- Yearly need: 4,000.
- The nut for a long M8 bolt, class 10.9, that clamps a track's axle supports once the track is tensioned. The bolt is turned from outside; nobody can reach the nut with a spanner.
- Datum: the inner face of a 5 mm plate in S355, on the bolt's axis. The plate has a 12 mm hole for the nut. Its other face must lie flat on an aluminium rail.
- The bolt comes through the rail and pulls the nut towards it. Its end reaches 4 mm past the datum, on the side away from the rail.
- Room on that side: 7 mm to the machine's body, and 13 mm round the axis.
- Load: the bolt's proof load, 36.6 mm² × 830 MPa = 30 kN.
- Wet, dirty surroundings; retightened now and then.

Nobody can hold this nut, so it must sit in the plate by itself. A knurled neck of 12.06 mm is pressed into the 12 mm hole and stops it turning. The neck is 4.5 long, half a millimetre less than the plate, so the plate still lies flat on the rail.

The flange sits on the far side, where the bolt pulls it against the plate; the press fit carries none of the clamping force. At 20 mm across it bears on 201 mm², so 30 kN gives 150 MPa, well inside S355. It is 4 thick, which leaves 3 mm to the body.

The thread runs through flange and neck, 8.5 mm in all, a little more than the bolt's diameter. With a class 10.9 bolt I want a strong thread, hence 42CrMo4. The shape is round, so it is turned, knurled and tapped on the bar, then zinc plated.

The model, in build123d:

```python
"""Tension nut. Its knurled neck is pressed into the guide plate; the flange lies under z = 0."""

from build123d import *

TENSION_NUT = (12, 4.5)
TENSION_FLANGE = (20, 4)
TENSION_NECK = TENSION_NUT[0] + 0.06


def section(*points):
    """Half the section of a round piece, as radius and height."""
    with BuildSketch(Plane.XZ) as half:
        Polygon(*points, align=None)
    return half.sketch


neck, long, (flange, thick) = TENSION_NECK, TENSION_NUT[1], TENSION_FLANGE
with BuildPart() as nut:
    revolve(section((8 / 2, -thick), (flange / 2 - 0.5, -thick), (flange / 2, 0.5 - thick), (flange / 2, 0), (neck / 2, 0), (neck / 2, long - 0.4), (neck / 2 - 0.4, long), (8 / 2, long)), Axis.Z)

result = nut.part
```
